We need the small gear that steers a truck's drive unit. It meshes with a spur gear of module 3, 88 teeth, 20° pressure angle and 22 mm face. The two axes are 157.5 apart.

It sits on the 20 mm shaft of a geared motor, with a 6 mm parallel key. The shaft has 20 mm between its shoulder and the groove of its retaining ring. Peak torque at the large gear is 260 N m, at no more than 60° a second, in both directions. The teeth are greased and lie open under the truck.

The large gear's teeth are cut 0.18 thin. I want about 0.36 of backlash in all, to absorb errors in the centre distance. Figure on 100 a year.

The centre distance gives the tooth count: 2 x 157.5 / 3 = 105, less 88, leaves 17. The pitch diameter is 51 and the ratio 5.18.

At the gear's pitch radius of 132, 260 N m makes a tooth force of 1.97 kN. Over a 20 mm face, with a form factor of 0.30, the tooth root sees about 110 MPa. C45 carries that without hardening, and the slow motion is easy on the flanks.

The blank is turned, its keyway broached and its teeth hobbed. The pinion is 20 long to fill the space between shoulder and ring, so it needs no spacer, and it stays within the large gear's 22.

Its teeth are also cut 0.18 thin, which brings the backlash to 0.36. The bore is 20 with a lead-in at both ends, and the keyway is 6 wide and 2.8 deep.

CAD program (CadQuery, mm):

```python
"""Steering pinion."""

import math
import cadquery as cq

KEYWAYS = {14: (5, 9.3), 15: (5, 9.8), 20: (6, 12.8), 30: (8, 18.3)}  # DIN 6885: width, and reach from the axis
GEAR_BORE = 20
STEER_MODULE, STEER_TEETH, STEER_W = 3, (17, 88), 22
BACKLASH = 0.06  # of the module


def involute(module, teeth):
    """A 20 degree spur gear's outline, with a tooth on +x."""
    pitch, pressure = module * teeth / 2, math.radians(20)
    base, tip, root = pitch * math.cos(pressure), pitch + module, pitch - 1.25 * module
    roll = lambda r: math.tan(math.acos(min(base / r, 1))) - math.acos(min(base / r, 1))
    half = lambda r: (math.pi / 2 - BACKLASH) / teeth + roll(pitch) - roll(r)
    knee, spot = root + 0.25 * module, lambda r, a: (r * math.cos(a), r * math.sin(a))
    low = max(base, knee)
    middle = (low + tip) / 2
    waist = (half(low) * low + 0.1 * (low - knee)) / knee
    fillet_marks = [(r, (waist * knee + more * module) / r) for r, more in ((knee, 0), (root + 0.09 * module, 0.085), (root, 0.27))]
    bend, foot = fillet_marks[1], fillet_marks[-1][1]

    sketch = cq.Workplane("XY").moveTo(*spot(root, foot - math.tau / teeth))
    for a in (k * math.tau / teeth for k in range(teeth)):
        sketch = sketch.lineTo(*spot(root, a - foot))
        sketch = sketch.threePointArc(spot(bend[0], a - bend[1]), spot(knee, a - waist))
        if low > knee:
            sketch = sketch.lineTo(*spot(low, a - half(low)))
        sketch = (
            sketch.threePointArc(spot(middle, a - half(middle)), spot(tip, a - half(tip)))
            .threePointArc(spot(tip, a), spot(tip, a + half(tip)))
            .threePointArc(spot(middle, a + half(middle)), spot(low, a + half(low)))
        )
        if low > knee:
            sketch = sketch.lineTo(*spot(knee, a + waist))
        sketch = sketch.threePointArc(spot(bend[0], a + bend[1]), spot(root, a + foot))
    return sketch.close()


def bore(diameter, z):
    """A seat with a lead-in at both ends."""
    r = diameter / 2
    return (
        cq.Workplane("XZ")
        .polyline([(0, z[0]), (r + 0.5, z[0]), (r, z[0] + 0.5), (r, z[1] - 0.5), (r + 0.5, z[1]), (0, z[1])])
        .close()
        .revolve(360, (0, 0, 0), (0, 1, 0))
    )


def keyed_bore(diameter, z):
    """A seat with its DIN 6885 keyway on +x."""
    width, reach = KEYWAYS[diameter]
    keyway = cq.Workplane("XY", origin=(0, 0, z[0])).box(reach, width, z[1] - z[0], centered=(False, True, False))
    return bore(diameter, z).union(keyway)


result = (
    involute(STEER_MODULE, STEER_TEETH[0])
    .extrude(STEER_W - 2)
    .cut(keyed_bore(GEAR_BORE, (0, STEER_W - 2)))
)
```
